A robot's telescopic arm has an outer member in which a square slide runs on a two-part nylon liner. This brief covers the outer member. Datum: the shoulder axis; forward is positive.

- Steel side plates, 40 mm apart, hold it from −262 to about +105 mm.
- The liner is 34.3 mm square outside and 170 mm long. Its 40 mm square flange seats on the member's front end, at +186 mm.
- Shims of 0.3 to 1.5 mm fill the gap on each face, two side by side with 8 mm free between them.
- Round pegs of 17.4 mm on the liner's left and right faces, at +55 and +85 mm, must lock it lengthwise.
- Grease must get in from both sides at −78 mm, through M5 threads in the side plates.
- Bending from the slide: 145 N m. Mud and rain.
- Five a year.

Side plates and liner flange both call for 40 mm outside. With a 2 mm wall the inside is 36 mm, which leaves 0.85 mm for shims on each face, well inside their range. So trade box tube serves without machining its bore. Its weld seam must run in the 8 mm between the shims and stand lower than they are thick; otherwise it is filed down over the front 170 mm.

In S235 its section modulus is about 3,470 mm³, and 145 N m gives some 42 MPa.

The tube is 441 mm long, from −255 to +186 mm, so the side plates can be welded along nearly their whole length. Two 18 mm holes go through both side walls for the pegs, with 0.3 mm of play all round. They lie where the side plates back the walls. An 8 mm hole behind them clears the M5 grease screws. All are drilled in one jig from the same side.

CAD program (CadQuery, mm):

```python
"""Arm tube about its middle, which lies 34.5 mm behind the shoulder axis; z points forward."""

import cadquery as cq

TUBE_40 = (40, 40, 2)
ARM_TUBE = (-255, 186)
GREASE_SCREW, GREASE_AT = 5, -78  # it shuts the hole by which the slide is greased
LINER_PEGS = (55, 85)
PEG_HOLE = 18


def middle(ends):
    return (ends[0] + ends[1]) / 2


def span(ends):
    return ends[1] - ends[0]


def box_tube(section, length):
    """A sawn length of box tube along z, about its middle."""
    w, h, wall = section
    bore = cq.Workplane("XY").box(w - 2 * wall, h - 2 * wall, length).edges("|Z").fillet(wall)
    return cq.Workplane("XY").box(w, h, length).edges("|Z").fillet(2 * wall).cut(bore)


ARM_HOLES = [(d, along - middle(ARM_TUBE)) for d, along in ((GREASE_SCREW + 3, GREASE_AT), *[(PEG_HOLE, along) for along in LINER_PEGS])]

tube = box_tube(TUBE_40, span(ARM_TUBE))
for d, z in ARM_HOLES:
    tube = tube.cut(cq.Workplane("YZ").center(0, z).circle(d / 2).extrude(TUBE_40[0], both=True))

result = tube
```
